A steel post slides up and down inside a column to set the height of a medical stand. Design the lower guide, which travels with the post.

Datum: the post's lower end, on its axis. The post is 38 mm in diameter. It has two M4 threads on the x axis, 10 mm above that end, through a 6.3 mm wall. The column's bore is 52.5 mm, as drawn and not machined. The post's upper guide is fixed at the column's top, at least 205 mm above this one. Between them a steel ring is fixed in the column, round the post; at the top of the travel its underside is 25 mm above the datum, and this guide must stay below it.

The arm on the post puts up to 110 N m on the pair, so this guide presses sideways with about 540 N. Travel is 200 mm, a few times a day, without lubrication. It mustn't scratch the bore or rattle. Yearly need: 120.

Dry sliding on an unmachined steel bore, at low speed, suits acetal. The part is a ring turned from bar: 38.2 mm inside, 52.1 mm outside and 22 mm high. The 0.2 mm gap all round to the column allows for the drawn tube's tolerance.

Pressure is low: 540 N over 52 × 20 mm is about 0.5 MPa. The guide's height therefore isn't set by wear. The fixed ring limits it: this guide's top is 21 mm above the post's end, which leaves 4 mm at the top of the travel.

Two M4 button-head screws hold it on the post. Their heads must never touch the column, so each sits in an 8.5 mm counterbore, 3.5 mm deep. That puts a 2.2 mm head 1.3 mm below the surface and still leaves about 3.4 mm of plastic under it. Chamfers of 1 mm on all edges help the ring into the tube and over small steps in the bore.

The part in build123d (millimetres):

```python
"""Glide."""

from collections import namedtuple
from build123d import *

COLUMN_D = 60.3
COLUMN_WALL = 3.9
POST_D = 38
GLIDE_H = 22
X = Vector(1, 0, 0)
SIDES = (-1, 1)
CLEAR = {2.5: 2.9, 3: 3.4, 4: 4.5, 5: 5.5, 6: 6.6, 8: 9}
Drilled = namedtuple("Drilled", "kind at along d depth through pitch sink recess", defaults=(True, 0, 0, None))


def clearance(at, along, m, depth, recess=None):
    """For a screw; recess: the counterbore's diameter and depth."""
    return Drilled("drill", Vector(at), Vector(along), CLEAR[m], depth, recess=recess)


def drill(holes):
    """Takes these holes out of the piece that is being built."""
    cutters = []
    for h in holes:
        mouth, steps = Plane(origin=h.at, z_dir=h.along), [(h.d, h.depth + 0.5 * h.through)]
        if not h.through and (h.kind == "tap" or h.kind == "ream" and 6 < h.d <= 25):  # the drill goes deeper
            steps.append((round(h.d - h.pitch, 1), h.depth + 3 * h.pitch) if h.pitch else (h.d - 0.2, h.depth + 1))
        cutters += [Solid.make_cylinder(d / 2, depth, mouth) for d, depth in steps + [h.recess] * bool(h.recess)]
        if h.sink:
            cutters.append(Solid.make_cone(h.sink / 2, h.d / 2 - 0.2, (h.sink - h.d) / 2 + 0.2, mouth))
    add(cutters, mode=Mode.SUBTRACT)


Arc = namedtuple("Arc", "d z radius")


def chamfered(corners):
    """The points round a half section, each with the radius on which it is reached. A corner is (diameter, z); a third number chamfers it, and an Arc arrives on a curve."""
    spots = [Vector(c[0] / 2, c[1]) for c in corners]
    run = []
    for k, c in enumerate(corners):
        if len(c) == 3 and not isinstance(c, Arc):
            run += [(spots[k] + (spots[n] - spots[k]).normalized() * c[2], 0) for n in (k - 1, (k + 1) % len(spots))]
        else:
            run.append((spots[k], c.radius if isinstance(c, Arc) else 0))
    return run


def turned(corners):
    """The half section of a round piece."""
    run = chamfered(corners)
    with BuildSketch(Plane.XZ) as half:
        with BuildLine():
            for (a, _), (b, radius) in zip(run[-1:] + run, run):
                RadiusArc(a, b, radius) if radius else Line(a, b)
        make_face()
    return half.sketch


def ring_section(bore, outside, z0, z1, edge=0.4):
    return [(bore, z0, edge), (outside, z0, edge), (outside, z1, edge), (bore, z1, edge)]


COLUMN_BORE = COLUMN_D - 2 * COLUMN_WALL
HEAD_D = COLUMN_BORE - 0.4
GLIDE_SCREW_Z = 10
GLIDE = ring_section(POST_D + 0.2, HEAD_D, GLIDE_SCREW_Z - GLIDE_H / 2, GLIDE_SCREW_Z + GLIDE_H / 2, 1)
GLIDE_HOLES = [clearance((s * HEAD_D / 2, 0, GLIDE_SCREW_Z), X * -s, 4, 7.5, (8.5, 3.5)) for s in SIDES]

with BuildPart() as glide:
    revolve(turned(GLIDE), Axis.Z)
    drill(GLIDE_HOLES)

result = glide.part
```
